This is the hood on top of a disinfection robot. It closes the fog head, spreads the fog to four nozzles, and is the part people see first.

Datum: centre of the hood's lower rim, z up, x to the robot's side.
- Below: a PVC flange, 273.5 × 343.5 mm (x by y), corners R17, 3.15 mm thick, its underside level with the rim. It closes the hood all round a wide opening in its middle, through which the fog rises.
- Nozzles: four, centred on the outer face at (±123.6, ±60, 40), pointing outward and up at 45°. Each has a 32.3 mm spigot, 8 mm long.
- A 12 mm humidity probe passes through the centre of the top, under a small guard. The guard is glued on round the hole and the probe is glued into the guard, which seals the gap round the probe.

Inside is peroxide fog at 4 mbar, which must not leak. Staff wipe the outside. Make it for 100 a year.

Fog at 4 mbar pushes up with 400 Pa × 0.28 m × 0.35 m, about 39 N, spread along the whole rim. A thin shell is plenty, and the real demands are tightness and a smooth face.

I thermoform it from white PVC with a 3 mm wall. One simple tool suits this volume, and PVC cements to flange and nozzles without gaskets.

The rim is 280 × 350 mm and slips over the flange with about 0.25 mm a side at the rim for cement. It rises 25 mm and leans in 1.4 mm, so the part leaves its tool. Above it the sides slope at 45° for 30 mm, which lets each nozzle stand square on the wall. The total height is 55 mm. Edges are rounded 7 mm outside, so the sheet doesn't thin at a sharp corner and a cloth passes easily.

After forming, the router cuts four 32.5 mm nozzle holes square to the slope, and a 12.5 mm hole for the probe.

The model, in build123d:

```python
"""Cap. It is drawn where it stands on the robot: the brief's datum lies at (0, 160, 1367), with the axes the same way."""

import math
from build123d import *

FOG_Y, CAP_W, CAP_L, CAP_R, CAP_LOW, CAP_BAND, CAP_SLOPE, CAP_WALL = 160, 280, 350, 20, 1367, 25, 30, 3
CAP_TOP = CAP_LOW + CAP_BAND + CAP_SLOPE
CAP_DRAFT = 1.4  # the rim leans in this much to leave its tool
NOZZLE_SPIGOT = 32.3
NOZZLE_PITCH = 120
CEMENT = 0.15  # glue line on formed faces
HIGH = (Align.CENTER, Align.CENTER, Align.MAX)
UP = (0, 0, 1)
LEFT = (1, 0, 0)
REAR = (0, 1, 0)
SIDES = (1, -1)


def facing(x, y, z, way=UP, across=None):
    """A plane through the point, that looks the given way."""
    return Plane((x, y, z), x_dir=across or (REAR if abs(way[0]) > 0.5 else LEFT), z_dir=way)


def at(x, y, z, way=UP, across=None):
    return Location(facing(x, y, z, way, across))


def four(x, y, centre=(0, 0)):
    return [(centre[0] + a * x, centre[1] + b * y) for a in SIDES for b in SIDES]


def drill(d, depth, *places):
    """Holes sunk from each place."""
    with Locations(*places):
        Cylinder(d / 2, depth, align=HIGH, mode=Mode.SUBTRACT)


NOZZLES = [at(x, y, CAP_TOP - CAP_SLOPE / 2, (math.copysign(1, x), 0, 1)) * Location((0, 0, CEMENT)) for x, y in four((CAP_W - CAP_SLOPE) / 2 - CAP_DRAFT, NOZZLE_PITCH / 2, (0, FOG_Y))]


def cap_body(wall=0.0):
    slant = wall * math.tan(math.radians(22.5))
    rise = CAP_SLOPE - wall + slant
    with BuildPart() as body:
        for z, inset, r in ((CAP_LOW - 2 * wall, wall - CAP_DRAFT * 2 * wall / CAP_BAND, CAP_R - wall), (CAP_LOW + CAP_BAND - slant, wall + CAP_DRAFT, CAP_R - wall - CAP_DRAFT), (CAP_TOP - wall, wall + CAP_DRAFT + rise, CAP_R - wall - 6)):
            with BuildSketch(facing(0, FOG_Y, z)):
                RectangleRounded(CAP_W - 2 * inset, CAP_L - 2 * inset, r)
        loft(ruled=True)
        fillet([edge for level in body.edges().filter_by(Plane.XY).group_by(Axis.Z)[1:] for edge in level], 7 - wall)
    return body.part


with BuildPart() as cap:
    add(cap_body())
    add(cap_body(CAP_WALL), mode=Mode.SUBTRACT)
    drill(NOZZLE_SPIGOT + 0.2, 2 * CAP_WALL, *[place * Location((0, 0, 1)) for place in NOZZLES])
    drill(12.5, CAP_WALL, (0, FOG_Y, CAP_TOP))

result = cap.part
```
